Please design the bearing housing for a head that turns 45° each way about an upright axis. Heights are from its seat, a 3 mm plate with four 4.5 mm holes on a 56 mm circle and a 34 mm hole in the middle.

The spindle is 25 mm in diameter and widens to 28.5 mm above the bearings. It runs in two 6805 bearings (25 × 37 × 7), which occupy 0 to 7 mm and 21 to 28 mm. Between them, one 14 mm long spacer parts the outer rings and another the inner rings. A 5 mm peg points straight ahead from the spindle at a height of 35 mm and reaches a radius of 25 mm. The housing must stop it a few degrees past the range. A decorative neck tube of 83 mm bore surrounds everything; three lugs at its foot reach in to a radius of 33.5 mm.

Visitors push the face: 50 N, 170 mm above the seat. Dry indoor use, 100 a year.

The two bearings must share one bore, or the head binds as it turns. I turn the housing from 6061-T6 bar, with the 37 mm bore and the foot cut in one chucking.

A push of 50 N at 170 mm, with bearing centres 21 mm apart, loads the upper bearing with 50 × 166.5 / 21 = 396 N. A 4 mm wall round the bearings carries that easily. At 28 mm the bore steps in to 34 mm, and this lip holds the upper bearing. The outer spacer and the lower bearing keep it up there, and the plate below closes the other end, so no circlip is needed.

The foot is 66 mm across, just inside the tube's lugs, and 6 mm thick. It is tapped M4 through, so screws come up from under the plate.

Above the bearings the body runs on as a collar from 30 to 39 mm. A wedge milled out of it gives the peg 48° each way. The wedge's sides are set off by half the peg's thickness, so the peg lands along its flank.

The model, in CadQuery:

```python
"""Neck housing."""

import math
import cadquery as cq

LEAD_IN = 0.5
OVERRUN = 3
HOUSING_LIP = 2
B6805 = (25, 37, 7)
TURN_RANGE = 45
NECK_HOUSING_H, NECK_HOUSING_D, NECK_FLANGE_D, NECK_FLANGE_T, NECK_PCD, NECK_LIP_D = 30, 45, 66, 6, 56, 34
PIN_D = 5
STOP_COLLAR_H = 9


def sin(angle):
    return math.sin(math.radians(angle))


def cos(angle):
    return math.cos(math.radians(angle))


TURN_STOP = TURN_RANGE + OVERRUN
STOP_NOTCH = [(reach * sin(turn), PIN_D / 2 / sin(TURN_STOP) - reach * cos(turn)) for reach, turn in ((0, 0), (60, -TURN_STOP), (60, TURN_STOP))]  # the spindle's peg swings here
NECK_SEAT, COLLAR_TOP = NECK_HOUSING_H - HOUSING_LIP, NECK_HOUSING_H + STOP_COLLAR_H
NECK_HOUSING = ((NECK_FLANGE_D, 0), (NECK_FLANGE_D, NECK_FLANGE_T), (NECK_HOUSING_D, NECK_FLANGE_T), (NECK_HOUSING_D, COLLAR_TOP - LEAD_IN), (NECK_HOUSING_D - 2 * LEAD_IN, COLLAR_TOP))
NECK_HOUSING_BORE = ((B6805[1] + 1, 0), (B6805[1], LEAD_IN), (B6805[1], NECK_SEAT), (NECK_LIP_D, NECK_SEAT), (NECK_LIP_D, COLLAR_TOP))

housing = (
    cq.Workplane("XZ")
    .polyline([(d / 2, z) for d, z in (*NECK_HOUSING, *reversed(NECK_HOUSING_BORE))])
    .close()
    .revolve(360, (0, 0), (0, 1))
    .faces("<Z")
    .workplane(origin=(0, 0, 0))
    .polarArray(NECK_PCD / 2, 0, 360, 4)
    .hole(4)
)

notch = (
    cq.Workplane("XY", origin=(0, 0, NECK_HOUSING_H))
    .polyline(STOP_NOTCH)
    .close()
    .extrude(STOP_COLLAR_H)
)

result = housing.cut(notch)
```
